A hose swivel on an outdoor cleaning robot turns on two bearings round a fixed spindle. We need something on top that stops the upper bearing from creeping off and sheds spray from it.

Take the spindle's end face as zero, upward positive. The bearing's top face is level with it. Its inner ring runs from 17 to 21.2 mm diameter and stands still; the outer ring, from 21.3 to 30 mm, turns, as does the 34 mm housing round it, also level at zero. The spindle has an M6 thread, 9 mm deep, for a button-head screw 10 mm long with a 10.5 mm head. Allow 50 N upward from the hose. One a robot makes 300 a year.

The cap may touch only what stands still. I turn it from 303 stainless, which cuts freely and survives spray, with a foot 19.5 mm across and 0.7 mm high. The foot bears on the inner ring and stays inside its 21.2 mm edge.

Above the foot the cap widens to 26 mm. This brim covers the gap between the rings, and runs 0.7 mm clear of the turning one.

Total height is 3.5 mm. A 16 mm recess, 1 mm deep, lowers the screw's head and leaves 2.5 mm under it, so a 10 mm screw reaches 7.5 mm into the 9 mm thread and doesn't bottom. The hole is 6.6 mm. At 50 N strength doesn't matter; the sizes come from the bearing and the screw.

The model, in OpenSCAD:

```openscad
// Swivel cap.

$fn = 96;

CLEAR_M6 = 6.6;  // ISO 273 clearance hole
EDGE = 0.5;
NECK_D = 19.5;
NECK_T = 0.7;
CAP_D = 26;
CAP_T = 3.5;
CAP_RECESS = [16, 1];  // diameter, depth

// (radius, z) along the outside, with its outer corners chamfered
CAP_OUTSIDE = [
    [NECK_D / 2 - EDGE, 0],
    [NECK_D / 2, EDGE],
    [NECK_D / 2, NECK_T],
    [CAP_D / 2 - EDGE, NECK_T],
    [CAP_D / 2, NECK_T + EDGE],
    [CAP_D / 2, CAP_T - EDGE],
    [CAP_D / 2 - EDGE, CAP_T]
];

// (radius, z) down the through bore, from the recess to the screw hole
CAP_INSIDE = [
    [CAP_RECESS[0] / 2, CAP_T],
    [CAP_RECESS[0] / 2, CAP_T - CAP_RECESS[1]],
    [CLEAR_M6 / 2, CAP_T - CAP_RECESS[1]],
    [CLEAR_M6 / 2, 0]
];

rotate_extrude()
    polygon(concat(CAP_OUTSIDE, CAP_INSIDE));
```
